The rotor of a six-pole servo motor needs a magnetic core 80.5 mm long, built from thin sheets. This is the sheet.

- Shaft: ground seat of 44.96 mm. The warmed core must shrink onto it and centre itself. A key 14 mm wide reaches 26 mm from the axis, at angle 0.
- Magnets: inner radius 42.05 mm, glued on. Their middles lie on average at 30 degrees and every 60 degrees from there.
- End plates: six 4 mm holes at radius 35 mm, at 0, 60, 120 degrees and so on, free for whatever stands out of the core's ends.

The core carries 50 Nm, reversing, at up to 3,000 rpm, and should be light so that the robot's arm starts fast. It leaves production as one solid pack. With 230 sheets a rotor and 3,000 rotors, that is 690,000 a year.

At 690,000 a year a progressive die is the only sensible way, and it can join the sheets too. Six pegs, 3 mm across, are pushed 0.2 mm out of each sheet and clinch into the pits of the sheet before. The pack needs no weld or glue. Pegs on a pack's first sheet would find room in the end plate's holes, but in the die they would clinch into the pack before, and nothing would part the two. So the first sheet of every 230 gets a second punching, which the die brings in for that stroke alone: six 3 mm holes right through in place of the pegs and pits. The next sheet's pegs clinch into these holes and end 0.15 mm inside them. Each pack comes out single, and nothing stands out of its ends. The program draws both sheets: `first_sheet` has the holes, and `result` is the sheet with pegs, 229 to a pack.

The sheet is M270-35A, 0.35 mm thick, so 230 make 80.5 mm. The outside is 84 mm, which leaves 0.05 mm for glue. The bore is 44.90 mm, 0.06 mm under the shaft. The keyway has 0.04 mm of side play and 0.25 mm over the key, so the round seat does the centring.

Six 10 mm holes at radius 32 mm take out about 12% of the steel. They lie behind the middles of the poles, where the flux parts to both sides and the core carries least.

The part in FreeCAD (millimetres):

```python
"""Rotor lamination."""

import FreeCAD as App
import Part
from FreeCAD import Vector
from math import cos, radians, sin

SLIP = 0.04  # play of a sliding seat, off the shaft
SHEET = 0.35
PEG_D = 3
PEG_H = 0.2
ROTOR_PEG_R = 35
POLES = 6
CORE_D, CORE_BORE = 84, 45
CORE_PRESS = 0.06  # the pack is shrunk onto the ground seat over which the end plates slide
CORE_HOLE_R, CORE_HOLE_D = 32, 10
CORE_KEY = dict(w=14, h=9, l=80, sunk=5.5, over=3.8)  # DIN 6885 A


def polar(r, angle):
    return r * cos(radians(angle)), r * sin(radians(angle))


ROTOR_PEGS = [polar(ROTOR_PEG_R, 360 / POLES * k) for k in range(POLES)]


def keyed_bore(bore, key, play):
    width = key["w"] + play
    hole = Part.makeCylinder(bore / 2, SHEET)
    keyway = Part.makeBox(bore / 2 + key["over"], width, SHEET, Vector(0, -width / 2, 0))
    return hole.fuse(keyway).removeSplitter()


sheet = Part.makeCylinder(CORE_D / 2, SHEET)
sheet = sheet.cut(keyed_bore(CORE_BORE - SLIP - CORE_PRESS, CORE_KEY, SLIP))
for k in range(POLES):
    x, y = polar(CORE_HOLE_R, 180 / POLES + 360 / POLES * k)
    sheet = sheet.cut(Part.makeCylinder(CORE_HOLE_D / 2, SHEET, Vector(x, y, 0)))

pegs = [Part.makeCylinder(PEG_D / 2, PEG_H, Vector(x, y, SHEET)) for x, y in ROTOR_PEGS]
sheet = sheet.multiFuse(pegs).removeSplitter()
for x, y in ROTOR_PEGS:
    sheet = sheet.cut(Part.makeCylinder(PEG_D / 2, PEG_H, Vector(x, y, 0)))

result = sheet
Part.show(result)
```
